This seal closes a wafer port by pressing against a flat metal wall. It lives on the rim of an aluminium gate, 508 x 72 mm with 19 mm corners, in a rebate 6 mm wide and 4.5 mm deep that is open to the outside. The port is 50 x 480 mm and centred on the gate.

With 4.6 kN on the shut gate, its face stands about 1.2 mm from the wall in the middle and 1.6 mm at the ends, because the gate bends. The seal should then be squeezed 15 to 25% of its height. The gate comes on square, without sliding.

It sees vacuum at 1e-7 mbar, process gas, stray plasma, 60 °C in work and 150 °C in bakes. Yearly need: 400.

FKM of 60 Shore A suits the vacuum, the gas and the bake. I compression mould it directly onto the primed rebate. A loose ring would need a groove to hold it, and the rebate has no outer wall.

The rubber fills the rebate and carries a pointed bead, 60° with a 0.8 mm tip radius. A narrow tip seals at a low force per length: 4,600 N over 1,108 mm is about 4.2 N/mm.

In the middle the bead is 2.5 mm high, so the rubber is 7 mm deep and a 1.2 mm gap squeezes it by 1.3 mm, or 19%. Toward the ends the bead rises steadily by 0.4 mm to follow the bending gate, which gives 18% there.

The bead runs on a line of 502 x 66 mm, in the middle of the 6 mm band. Flat rubber on both sides keeps the mould's parting line off it.

CAD program (OpenSCAD, mm):

```openscad
// Gate seal. The origin lies on the gate's centre, 21 mm behind its front face; the bead points to -Y.

$fn = 96;

GATE_L = 508;
GATE_H = 72;
GATE_R = 19;
GATE_FRONT = 21;
SEAL_W = 6;
SEAL_ROOT = 4.5;
BEAD_H = 2.5;
BEAD_R = 0.8;
BEAD_CAMBER = 0.4;  // the bead is higher at the ends, where the gate bends away

x = (GATE_L - SEAL_W) / 2;
z = (GATE_H - SEAL_W) / 2;
path_r = GATE_R - SEAL_W / 2;
overlap = 1;  // of the two bead halves at the middle

// Triangle with a rounded crest: [across the bead, height above the gate front]
tri_r = BEAD_H + BEAD_CAMBER;
tri_base = BEAD_R - BEAD_CAMBER - tri_r / 2;
bead = concat(
    [[tri_r * cos(30), tri_base]],
    [for (a = [30:10:150]) [BEAD_R * cos(a), BEAD_H - BEAD_R + BEAD_R * sin(a)]],
    [[-tri_r * cos(30), tri_base]]
);

// One end of the bead: a U of two long legs and two round corners
module half_bead() {
    cx = norm([x, BEAD_CAMBER]) - path_r;
    cy = z - path_r;
    step = 360 / $fn;

    // [centre x, centre y, direction across the bead]
    path = concat(
        [[-overlap, -cy, -90]],
        [for (i = [0:$fn / 4]) [cx, -cy, -90 + i * step]],
        [for (i = [0:$fn / 4]) [cx, cy, i * step]],
        [[-overlap, cy, 90]]
    );
    n = len(bead);
    m = len(path);

    polyhedron(
        points = [for (s = path, p = bead)
            [s[0] + (path_r + p[0]) * cos(s[2]), s[1] + (path_r + p[0]) * sin(s[2]), p[1]]],
        faces = concat(
            [[for (j = [n - 1:-1:0]) j]],
            [for (i = [0:m - 2], j = [0:n - 1])
                let (k = (j + 1) % n)
                [i * n + j, i * n + k, (i + 1) * n + k, (i + 1) * n + j]],
            [[for (j = [0:n - 1]) (m - 1) * n + j]]
        ),
        convexity = 4
    );
}

module gate_outline(inset = 0) {
    offset(r = GATE_R - inset)
        square([GATE_L - 2 * GATE_R, GATE_H - 2 * GATE_R], center = true);
}

rotate([90, 0, 0])
union() {
    for (side = [0, 1])
        mirror([side, 0, 0])
            translate([0, 0, GATE_FRONT])
                rotate([0, -atan2(BEAD_CAMBER, x), 0])
                    half_bead();

    translate([0, 0, GATE_FRONT - SEAL_ROOT])
        linear_extrude(SEAL_ROOT, convexity = 4)
            difference() {
                gate_outline();
                gate_outline(SEAL_W);
            }
}
```
